Design the rear wall of a robot cabinet, 850 x 600 mm outside with R90 corners; 50 a year. It spans 245 to 817 mm above the floor, where the deck is welded on. The side panel, the door's header and the doorway's edge are 303 mm from the cabinet's centre. All skins are flush.

Fittings, seen from outside (right of the middle, height):

- filter fan (0, 380) and outlet filter (0, 660), 125 mm square
- M20 glands (110, 300), (-170, 300), (-125, 620)
- main switch (125, 720): M20-size hole, four M4 screws on 48 mm square
- release key (125, 620), 22.5 mm
- M16 socket (125, 540)
- air unit (-125, 520): four M4 rivet nuts, 6 mm holes, on 140 x 70 mm

The door's latch hooks behind the right-hand edge. Dry hall; the wall carries only these fittings and a light door stop.

All the fittings are light, so 2 mm S235 sheet is enough, and thin sheet suits clip-in filters and rivet nuts. The wall and its two rounded corners are one piece, 572 mm high, rolled to an inside radius of 88 mm. Each side runs 32 mm straight beyond its corner. On the left that puts the weld on a flat face; on the right it gives the latch a flat edge to hook behind.

The wall is flat for 210 mm to each side of its middle. The outermost hole, for the air unit, ends at 198 mm, so no opening lies in the rolled corners.

The laser cuts both 125 mm windows, the 20.4 mm gland holes, the key and socket holes, and 5.5 mm clearance holes round the switch. The four 6 mm rivet holes are drilled after forming. The panel is powder coated with the welded casing.

The model, in CadQuery:

```python
"""Back panel, drawn lying down: x runs to the right as seen from outside, y is the height above the floor, and the inner face lies on z = 0.
The fittings' places are listed in the cabinet's own axes, where y runs to the left and z is the height."""

import cadquery as cq

CLEAR = {5: 5.5}
RIVET_NUT_HOLE = 6

LONG, WIDE, CORNER, SKIN_T = 850, 600, 90, 2
SHELL_Z = 245
DECK_Z = 820
DECK_T = 3
DOOR_W = 600
DOOR_GAP = 3
VENT, VENT_Z = 125, (380, 660)  # in the back wall
MAINS_GLAND, HOSE_GLAND, VALVE_GLAND = (-110, 300), (170, 300), (125, 620)  # y and z on the back wall
AIR_UNIT, AIR_UNIT_BOLTS = (125, 520), (140, 70)  # outside, away from all that is live
SWITCH_AT, SWITCH_BOLTS = (-125, 720), 48  # the main switch
RELEASE_KEY, INFEED = (-125, 620), (-125, 540)  # the brake release and the conveyor's socket in the back wall
BUTTON_HOLE = 22.5
INFEED_M = 16
RAIL_TOP = DECK_Z - DECK_T
GLAND_HOLE = 20.4
OPENING_W = DOOR_W + 2 * DOOR_GAP  # of the doorway, and of the flat panels between the two ends


def on_panel(*places):
    """Places on the back wall, as seen from outside."""
    return [(-y, z) for y, z in places]


# An end wall with its two rolled corners, as far as the doorway
half, leg = WIDE / 2 - CORNER, (LONG - OPENING_W) / 2 - CORNER
radius = CORNER - SKIN_T
outside, inside = WIDE / 2, WIDE / 2 - SKIN_T

panel = (
    cq.Workplane("XZ", origin=(0, SHELL_Z, 0))
    .moveTo(-outside, -radius - leg)
    .lineTo(-outside, -radius)
    .tangentArcPoint((-half, SKIN_T), relative=False)
    .lineTo(half, SKIN_T)
    .tangentArcPoint((outside, -radius), relative=False)
    .lineTo(outside, -radius - leg)
    .lineTo(inside, -radius - leg)
    .lineTo(inside, -radius)
    .tangentArcPoint((half, 0), relative=False)
    .lineTo(-half, 0)
    .tangentArcPoint((-inside, -radius), relative=False)
    .lineTo(-inside, -radius - leg)
    .close()
    .extrude(-(RAIL_TOP - SHELL_Z))
)

result = (
    panel.copyWorkplane(cq.Workplane("XY", origin=(0, 0, SKIN_T)))
    .pushPoints([(0, z) for z in VENT_Z])
    .rect(VENT, VENT)
    .cutBlind(-SKIN_T)
    .pushPoints(on_panel(MAINS_GLAND, HOSE_GLAND, VALVE_GLAND, SWITCH_AT))
    .circle(GLAND_HOLE / 2)
    .cutBlind(-SKIN_T)
    .pushPoints(on_panel(RELEASE_KEY))
    .circle(BUTTON_HOLE / 2)
    .cutBlind(-SKIN_T)
    .pushPoints(on_panel(INFEED))
    .circle((INFEED_M + 0.3) / 2)
    .cutBlind(-SKIN_T)
    .pushPoints(on_panel(SWITCH_AT))
    .rect(SWITCH_BOLTS, SWITCH_BOLTS, forConstruction=True)
    .vertices()
    .circle(CLEAR[5] / 2)
    .cutBlind(-SKIN_T)
    .pushPoints(on_panel(AIR_UNIT))
    .rect(*AIR_UNIT_BOLTS, forConstruction=True)
    .vertices()
    .circle(RIVET_NUT_HOLE / 2)
    .cutBlind(-SKIN_T)
)
```
